We need the left half of a prosthetic shin's cover, 1,500 a year. Datum: knee axis, x forward, y outward, z up; the halves meet at y = 0.

- The frame's front is at x = 45; its axle boss ends at y = 43.8.
- M3 threads face outward at y = 28: (x 22.5, z -59) and (6, -146).
- A post for a 2.9 mm tapping screw ends near (-55.7, 8, -134.6).
- A 1.7 mm panel closes the front from z = -31 to the lower end at -233. Its 6 mm tabs hook in at z = -124 and -204.
- The right half's ribs cross the seam by 4 mm at z = 5, -4, -13 and -22.
- The knee head turns in the crown, where it is 50 mm wide and reaches x = 28, with its front corners bevelled.
- From behind, the thigh folds down to about z = -120; a 12 mm charging socket needs access at z = -157.

Kneeling puts 1,334 N on both halves' fronts; it must reach the frame and spare the screws. Stay within y = 57 and 120 mm front to back. Expect sun, rain and knocks.

ASA keeps its colour and toughness in sunlight. A doubly curved shell with ribs, wells and slots suits injection moulding; it has a 3 mm wall and 1.5° of draft away from the seam.

For kneeling, four ribs stand behind the knee cap at z = 8, -1, -10 and -19, with 0.3 mm to the frame at the seam. The front gives that much and then rests on metal: with the other half's four, 1,334 / 8 = 167 N each on average. They pass between the right half's ribs and reach 4 mm under it, which keeps the seam level.

A teardrop pad with a 2 mm wall bulges over the axle boss, to y = 52. The panel lies in a recess 1.8 mm deep, so it sits flush with the calf's skin; it stands 0.6 mm above the knee cap and the sunk band along its seam. Two screw wells hide under it; the third screw sits in a slot across the rear seam. The rear is open for thigh and charging socket.

The part in build123d (millimetres):

```python
"""Cover left."""

import math
from bisect import bisect
from functools import cache
from itertools import accumulate
from build123d import *

COVER = [
    (-238, -28.5, 27.5, 29, -5, 2.5, 2.5),
    (-221, -33.5, 30.3, 32, -6.5, 2.5, 2.5),
    (-204, -38, 33, 34.8, -8.5, 2.5, 2.5),
    (-181, -44, 35.6, 38.6, -11, 2.6, 2.5),
    (-158, -50.8, 38, 42.5, -14, 2.7, 2.5),
    (-139, -57.5, 39.9, 45.3, -16, 2.9, 2.5),
    (-121, -62.2, 41.7, 46.8, -17, 3.8, 2.5),
    (-107, -62.3, 43, 47, -17, 5.2, 2.5),
    (-96, -59.5, 44, 46.9, -14, 6.2, 2.5),
    (-85, -53.5, 45, 46.7, -9, 6.4, 2.5),
    (-67, -41.5, 46.8, 46.3, -1, 5.8, 2.5),
    (-50, -28.5, 48.4, 46, 6, 5, 2.6),
    (-39, -19, 49.6, 45.8, 10, 5, 2.7),
    (-33, -14, 50.6, 45.7, 11, 5, 2.8),
    (-28.5, -12.6, 51.4, 45.6, 11, 5, 2.9),
    (-24, -14, 52.2, 45.7, 11, 5, 3),
    (-16.5, -18, 53.3, 46, 11, 5, 3.1),
    (-8, -21, 54, 46.4, 11, 5, 3.2),
    (1, -21.6, 54.2, 46.5, 11, 5, 3.3),
    (9, -19.3, 54, 46.2, 12, 5, 3.3),
    (15, -14.5, 53, 45, 13, 5, 3.2),
    (18.7, -9, 50.5, 42.3, 15, 5, 3),
    (21, -3.5, 46, 38, 17, 5, 2.8),
    (23, 3, 39, 30.5, 19, 5, 2.7),
]
COVER_WALL = 3
COVER_TOP = 22.4  # of the crown, on the middle plane
COVER_RIM = [(-45, -221), (-30, -228), (-22, -232), (-10, -233), (10, -233), (40, -232.5)]
DRAFT = 1.5
SEAM = [(62, -37), (50, -33), (43, -31.5), (37.5, -30.5), (33, -33.5), (24.8, -43.5), (15.4, -56), (4.9, -71), (-4.8, -87), (-10.5, -99), (-13.2, -111), (-13.2, -123), (-10.7, -141), (-7.5, -166), (-3.6, -195), (-0.6, -215), (2.2, -232), (4, -244)]
SEAM_GAP = 0.7
SKIN_STEP = 0.6  # depth of the knee cap, of the scoop beside the crown and of the band along the seam
SEAM_BAND = 1.6
KNEE_CAP = [(40, 27), (42, 14), (44, -2), (46.5, -17), (48.5, -36)]  # its crease
SCOOP = [(7, 20), (22, 16), (34, 13.2), (39, 13.2), (40, 15.5), (34, 18.2), (22, 20)]
CLOSURES, CLOSURE_H, CLOSURE_DEPTH, CLOSURE_TILT = (-135, -215), 14, 1.2, 16  # heights of the two slots across the rear seam
LEDGE_DEPTH = 1.8  # of the recess that takes the panel
LEDGE_INSIDE = 3.4
LEDGE_LAP = 2.5
WINDOW = [(62, -45), (48, -43), (40, -45), (30, -57), (22, -75), (18, -100), (16, -140), (13, -190), (11, -244)]  # behind the panel
OPENING = [(0, -127), (15, -125), (28, -117), (38, -104), (41, -88), (39.5, -66), (34.5, -43), (28.5, -24), (27.5, 0), (27.5, 40)]  # (y, z) of the gap for knee head and thigh
NOTCH_FRONT = 31  # of the gap in the crown
PAD = [(-1.5, 17.8), (19, 14.3)]  # x and radius of the teardrop's ends, at its foot
PAD_FOOT, PAD_TOP, PAD_WALL = 35.5, 49.7, 2
PAD_TILT, PAD_TAPER = 9, 15
MARK_D = 5.6  # ring that marks the knee axis
RIBS = [(-118, 36), (-130, 35), (-145, 34), (-160, 33), (-175, 30), (-197, 27)]  # height and inner edge
KNEE_RIBS, KNEE_RIB_T, KNEE_RIB_LAP = {1: (8, -1, -10, -19), -1: (5, -4, -13, -22)}, 1.2, 4  # heights in each half; they reach across the seam under the other
COVER_SCREWS = [(22.5, -59), (6, -146)]
CALF_SCREW = 8  # y of the screw in the upper slot that holds each half to its post
COVER_SEAT = 28  # y of the frame's bosses
TABS = [-124, -204]  # heights of the panel's snap tabs
TAB_W = 6
TAB_L = 13
TAB_DEPTH = 3
CATCH = 8
BARB = 0.8
RELEASE = 60  # of the ramp over which a barb lets go, when the panel is pulled off
FRAME_FRONT = 45
CHARGE_Z = -157
CHARGE_WINDOW = (15, 7.5)
RAMP = math.tan(math.radians(90 - RELEASE))


def turned(profile):
    """A piece turned about z from its half section, as (radius, z)."""
    with BuildPart() as piece:
        with BuildSketch(Plane.XZ):
            with BuildLine():
                Polyline(*profile, close=True)
            make_face()
        revolve(axis=Axis.Z)
    return piece.part


def bored(at, along, d, length, mouths=(0, 0)):
    """A plain bore, with a lead-in at either end."""
    r, (a, b) = d / 2, mouths
    near, far = [(r + a, 0), (r, a)] if a else [(r, 0)], [(r, length - b), (r + b, length)] if b else [(r, length)]
    return turned([(0, 0), *near, *far, (0, length)]).moved(Location(Plane(origin=at, z_dir=along)))


@cache
def flowing(rows):
    """Closely spaced rows on curves that pass through the given ones and never overshoot them."""
    steps = [math.hypot(b[0] - a[0], max(abs(v - u) for u, v in zip(a[1:4], b[1:4]))) for a, b in zip(rows, rows[1:])]
    rates = [[(v - u) / h for u, v in zip(a, b)] for a, b, h in zip(rows, rows[1:], steps)]
    slopes = [rates[0], *([2 * p * q / (p + q) if p * q > 0 else 0 for p, q in zip(a, b)] for a, b in zip(rates, rates[1:])), rates[-1]]
    out = []
    for k, h in enumerate(steps):
        count = math.ceil(h / 0.3)
        for t in (i / count for i in range(count)):
            out.append([(1 + 2 * t) * (1 - t) ** 2 * a + t * (1 - t) ** 2 * h * p + t * t * (3 - 2 * t) * b + t * t * (t - 1) * h * q for a, b, p, q in zip(rows[k], rows[k + 1], slopes[k], slopes[k + 1])])
    return out + [list(rows[-1])]


@cache
def inset(rows, wall):
    """The same rows, a wall further in (or out, if it is negative)."""
    fine = flowing(rows)
    if not wall:
        return fine
    heights, way, out = [r[0] for r in fine], math.copysign(1, wall), []
    for r in fine:
        near = [(q, math.sqrt(max(wall**2 - (q[0] - r[0]) ** 2, 0))) for q in fine[bisect(heights, r[0] - abs(wall)):bisect(heights, r[0] + abs(wall))]]
        out.append([r[0], *(s * min(s * q[i] - d for q, d in near) for i, s in ((1, -way), (2, way), (3, way))), *r[4:]])
    return out


def row_at(rows, key, keys):
    k = min(max(bisect(keys, key), 1), len(rows) - 1)
    t = (key - keys[k - 1]) / (keys[k] - keys[k - 1])
    return [a + (b - a) * t for a, b in zip(rows[k - 1], rows[k])]


def half_width(rows, h, x, wall=0):
    """How far from the middle plane a body's surface lies."""
    fine = inset(tuple(rows), wall)
    _, x0, x1, w, widest, n0, n1 = row_at(fine, h, [r[0] for r in fine])
    u, n = ((x - widest) / (x1 - widest), n1) if x > widest else ((widest - x) / (widest - x0), n0)
    return w * max(1 - u**n, 0) ** (1 / n)


def crest(rows, h, y, wall=0):
    """How far forward a body's surface lies."""
    fine = inset(tuple(rows), wall)
    _, _, x1, w, widest, _, n = row_at(fine, h, [r[0] for r in fine])
    return widest + (x1 - widest) * max(1 - abs(y / w) ** n, 0) ** (1 / n)


def outline(row, lean, half, past):
    """One section: two quarter superellipses a side, which lean in from the middle plane by the draft."""
    h, x0, x1, w, widest, n0, n1 = row
    fine = []
    for t in (k * math.pi / 240 for k in range(241)):
        c, s = math.cos(t), abs(math.sin(t))
        reach, n = (x1 - widest, n1) if c > 0 else (widest - x0, n0)
        r = (abs(c) ** n + s**n) ** (-1 / n)
        fine.append(Vector(widest + (reach - lean * w * s * r) * c * r, (w + past) * s * r - past, h))
    legs = [b - a for a, b in zip(fine, fine[1:])]
    run = [0, *accumulate(b.length + 0.2 * w * math.radians(a.get_angle(b)) for a, b in zip(legs[:1] + legs, legs))]
    points = [Vector(*row_at([tuple(p) for p in fine], run[-1] * k / 18, run)) for k in range(19)]
    ways = [Vector(-lean, 1, 0).normalized() * (points[1] - points[0]).length, Vector(-lean, -1, 0).normalized() * (points[-1] - points[-2]).length]
    side = Edge.make_spline(points, ways, parameters=list(range(19)), scale=False)
    return Wire([side, Edge.make_line(points[-1], points[0]) if half else side.mirror(Plane.XZ)])


@cache
def lofted(rows, wall, span, step, draft, half, past):
    fine = inset(rows, wall)
    heights = [r[0] for r in fine]
    low, high = span or (heights[0], heights[-1])
    fine = [row_at(fine, low, heights), *(r for r in fine if low + 0.01 < r[0] < high - 0.01), row_at(fine, high, heights)]
    run = [0, *accumulate(math.hypot(b[0] - a[0], max(abs(v - u) for u, v in zip(a[1:4], b[1:4]))) for a, b in zip(fine, fine[1:]))]
    count = round(run[-1] / step)
    return Solid.make_loft([outline(row_at(fine, run[-1] * k / count, run), math.tan(math.radians(draft)), half, past) for k in range(count + 1)])


def body(rows, wall=0, span=None, step=6, draft=0, half=False, past=0):
    """A smooth solid along z through the rows, or the room a wall inside it. half: only y > 0, reaching past the middle plane by past."""
    return lofted(tuple(rows), wall, span, step, draft, half, past)


def shifted(points, by, closed=False):
    """A line of points, moved to its right."""
    out = []
    for k, (x, z) in enumerate(points):
        a, b = (points[k - 1], points[(k + 1) % len(points)]) if closed else (points[max(k - 1, 0)], points[min(k + 1, len(points) - 1)])
        run = math.dist(a, b)
        out.append((x + by * (b[1] - a[1]) / run, z - by * (b[0] - a[0]) / run))
    return out


def side_wire(curve, corners, y):
    """A curve in side view, closed over some corners."""
    points, ends = [(x, y, z) for x, z in curve], [(x, y, z) for x, z in (curve[-1], *corners, curve[0])]
    return Wire([Edge.make_spline(points), *(Edge.make_line(a, b) for a, b in zip(ends, ends[1:]))])


def drafted(curve, corners, by, at):
    """A side view that widens to its curve's right as it goes out along y; at the width at, the curve is shifted by by."""
    return Solid.make_loft([side_wire(shifted(curve, by + (y - at) * math.tan(math.radians(1))), corners, y) for y in (-6, 60)], ruled=True)


def block(x0, x1, y0, y1, z0, z1):
    return Solid.make_box(x1 - x0, y1 - y0, z1 - z0, Plane(origin=(x0, y0, z0)))


def peg(x, z, y0, y1, r0, r1):
    """A cone along y."""
    place = Plane(origin=(x, y0, z), z_dir=(0, 1, 0))
    return Solid.make_cone(r0, r1, y1 - y0, place) if r0 != r1 else Solid.make_cylinder(r0, y1 - y0, place)


def tapered(x0, x1, y0, y1, z0, z1, draft=1):
    """A block that widens with the draft as it goes out along y."""
    grow = (y1 - y0) * math.tan(math.radians(draft))
    return Solid.make_loft([Wire.make_polygon([(x0 - g, y, z0 - g), (x1 + g, y, z0 - g), (x1 + g, y, z1 + g), (x0 - g, y, z1 + g)]) for y, g in ((y0, 0), (y1, grow))], ruled=True)


def cover_body(wall=0):
    """The left half of the calf, or of what lies a wall inside it."""
    top = COVER[-1][0] - 1.1 * wall if wall in (0, SKIN_STEP, COVER_WALL) else -22 + wall
    return body(COVER, wall, (COVER[0][0] - wall / 4, top), step=5 if top > 0 else 9, draft=DRAFT, half=True, past=wall / 2)


def above_crown(wall=0):
    return block(-60, 90, -20, 70, 0, 30).moved(Location((0, 0, COVER_TOP - wall), (-DRAFT - 0.5, 0, 0)))


def below_rim():
    return drafted(COVER_RIM[::-1], [(-80, -221), (-80, -260), (40, -260)], 0, 20)


def panel_zone(by):
    return drafted(SEAM, [(80, -244), (80, -37)], by, 35)


def sunk_skin():
    """The knee cap in front of its crease, the scoop beside the crown and the band along the seam."""
    zones = panel_zone(SEAM_GAP / 2 + SEAM_BAND).fuse(drafted(KNEE_CAP, [(78, KNEE_CAP[-1][1]), (78, KNEE_CAP[0][1])], 0, 35))
    return [zone.cut(cover_body(SKIN_STEP)) for zone in (zones, drafted(SCOOP, [], 0, 35))]


def closure_place(z):
    """On the floor of a slot across the rear seam; z points out of it."""
    fine = flowing(tuple(COVER))
    return Pos(row_at(fine, z, [r[0] for r in fine])[1], 0, z) * Rot(0, -90 - CLOSURE_TILT, 0) * Pos(0, 0, -CLOSURE_DEPTH)


def calf_screw_place(side):
    """Under the head's top; z points out along the screw."""
    return Pos((closure_place(CLOSURES[0]) * Pos(0, side * CALF_SCREW, -0.2)).position) * Rot(0, -90, 0)


def pad(wall=0):
    """The teardrop over the end of the knee axle: its face runs out into the knee cap, and a ring marks the axis."""
    (x0, r0), (x1, r1) = ((x, r - wall) for x, r in PAD)
    lean = math.asin((r0 - r1) / (x1 - x0))
    dx, dz = math.sin(lean), math.cos(lean)
    with BuildPart() as teardrop:
        with BuildSketch(Plane.XZ.offset(-PAD_FOOT)) as foot:
            with BuildLine():
                ThreePointArc((x0 + r0 * dx, r0 * dz), (x0 - r0, 0), (x0 + r0 * dx, -r0 * dz))
                Line((x0 + r0 * dx, -r0 * dz), (x1 + r1 * dx, -r1 * dz))
                ThreePointArc((x1 + r1 * dx, -r1 * dz), (x1 + r1, 0), (x1 + r1 * dx, r1 * dz))
                Line((x1 + r1 * dx, r1 * dz), (x0 + r0 * dx, r0 * dz))
            make_face()
        extrude(amount=17, dir=(0, 1, 0), taper=PAD_TAPER)
        split(bisect_by=Plane(origin=(0, PAD_TOP - wall, 0), z_dir=(math.tan(math.radians(PAD_TILT)), 1, 0)), keep=Keep.BOTTOM)
        if wall:
            extrude(foot.sketch, amount=8, dir=(0, -1, 0), taper=-1)
        else:
            with BuildSketch(Plane.XZ.offset(1 - PAD_TOP)):
                Circle(MARK_D / 2)
                Circle(MARK_D / 2 - 1, mode=Mode.SUBTRACT)
            extrude(amount=-3, mode=Mode.SUBTRACT)
    return teardrop.part


@cache
def cover_gaps():
    """Where knee head and thigh pass, and the window for the charging plug."""
    with BuildPart() as gaps:
        with BuildSketch(Plane.YZ.offset(-90)):
            with BuildLine():
                Spline(*OPENING[:-2])
                Polyline(OPENING[-3], OPENING[-1], (-6, OPENING[-1][1]), (-6, OPENING[0][1]), OPENING[0])
            make_face()
        extrude(amount=90 + NOTCH_FRONT)
        with BuildSketch(Plane.XY.offset(-130)):
            with BuildLine():
                Polyline((NOTCH_FRONT + 0.2, -7), (NOTCH_FRONT - 0.4, 22), (NOTCH_FRONT - 6, 27.6), (NOTCH_FRONT - 12, 50), (60, 50), (60, -7), close=True)
            make_face()
        extrude(amount=180, mode=Mode.SUBTRACT)
        with BuildSketch(Plane.YZ.offset(-90)):
            with Locations((0, CHARGE_Z)):
                Ellipse(*CHARGE_WINDOW)
        extrude(amount=60)
    return gaps.part


def seam_at(z):
    seam = Edge.make_spline([(x, 0, h) for x, h in SEAM])
    points = [tuple(seam.position_at(1 - k / 200)) for k in range(160)]
    return row_at(points, z, [p[2] for p in points])[0]


def at_tab(z, shape, height, side=1):
    """A plan drawn from the seam at height z (forward, and in from the skin), raised along the seam."""
    (x0, y0), (x1, y1) = ((seam_at(h), half_width(COVER, h, seam_at(z))) for h in (z - height / 2, z + height / 2))
    return Solid.extrude(Face(Wire.make_polygon([(x0 + u, side * (y0 - v), z - height / 2) for u, v in shape])), (x1 - x0, side * (y1 - y0), height))


@cache
def cover_outside():
    """The cover's outer body, with all that the cavity of its mould forms."""
    with BuildPart() as outside:
        add(cover_body())
        add(sunk_skin(), mode=Mode.SUBTRACT)
        add([tapered(-CLOSURE_H / 2, CLOSURE_H / 2, -2, 30, 0, 6).moved(closure_place(z)) for z in CLOSURES], mode=Mode.SUBTRACT)
        add(pad())
        add([above_crown(), below_rim()], mode=Mode.SUBTRACT)
        add(panel_zone(SEAM_GAP / 2).cut(cover_body(LEDGE_DEPTH)), mode=Mode.SUBTRACT)
        add(cover_holes(), mode=Mode.SUBTRACT)
    return outside.part


@cache
def cover_holes():
    """Window and screw wells under the panel."""
    holes = [drafted(WINDOW, [(82, -244), (82, -45)], 0, 35)]
    for x, z in COVER_SCREWS:
        holes += [peg(x, z, COVER_SEAT + 2, 50, 3.4, 4).fuse(peg(x, z, COVER_SEAT - 1, COVER_SEAT + 3, 1.7, 1.7))]
    return holes


@cache
def cover_room():
    """The cover's inner room, with all that the core of its mould forms."""
    with BuildPart() as room:
        add(cover_body(COVER_WALL))
        add(above_crown(COVER_WALL), mode=Mode.SUBTRACT)
        add(panel_zone(LEDGE_LAP).cut(cover_body(LEDGE_INSIDE)), mode=Mode.SUBTRACT)
        add(pad(PAD_WALL))
        add([peg(x, z, COVER_SEAT, 50, 5.2, 5.9) for x, z in COVER_SCREWS], mode=Mode.SUBTRACT)
        add([tapered(-70, -24 - z / 15 - 7, y, 50, z - 0.55, z + 0.55) for z, y in RIBS], mode=Mode.SUBTRACT)
        land, pocket = TAB_DEPTH - 0.1, TAB_DEPTH - BARB - 0.2  # a slot for each tab, and the pocket that its barb drops into
        slot = [(32, 16), (32, 0.8), (-0.15, 0.8), (-0.15, land), (-CATCH - 0.05, land), (-CATCH - 0.05 - (land - pocket) * RAMP, pocket), (-TAB_L - 1, pocket), (-TAB_L - 1, 16)]
        add([at_tab(z, slot, TAB_W + 1.4) for z in TABS])
    return room.part


def knee_ribs(side):
    """In kneeling they carry the knee cap onto the frame's front, and keep its seam level."""
    ribs = []
    for z in KNEE_RIBS[side]:
        under = crest(COVER, z - KNEE_RIB_T / 2, 0, COVER_WALL)
        with BuildPart() as rib:
            with BuildSketch(Plane.XY.offset(z)):
                Polygon((0, -KNEE_RIB_LAP), (under - 0.5, -KNEE_RIB_LAP), (under - 0.25, 0), *[(crest(COVER, z, y, 0.7 * COVER_WALL), y) for y in range(0, 40, 3)], (0, 39), align=None)
            extrude(amount=KNEE_RIB_T, both=True)
            add(tapered(FRAME_FRONT + 0.3, 60, -KNEE_RIB_LAP, 40, z - KNEE_RIB_T / 2, z + KNEE_RIB_T / 2, 0.6), mode=Mode.INTERSECT)
        ribs.append(rib.part if side > 0 else rib.part.mirror(Plane.XZ))
    return ribs


@cache
def cover_shell():
    with BuildPart() as cover:
        add(cover_outside())
        add(cover_room(), mode=Mode.SUBTRACT)
        add(cover_gaps(), mode=Mode.SUBTRACT)
        add(bored((0, 0, 1.6), (0, 0, -1), 3.2, 7, (2.75, 0)).moved(calf_screw_place(1)), mode=Mode.SUBTRACT)
    return cover.part


with BuildPart() as cover:
    add(cover_shell())
    add(knee_ribs(1))

result = cover.part
```
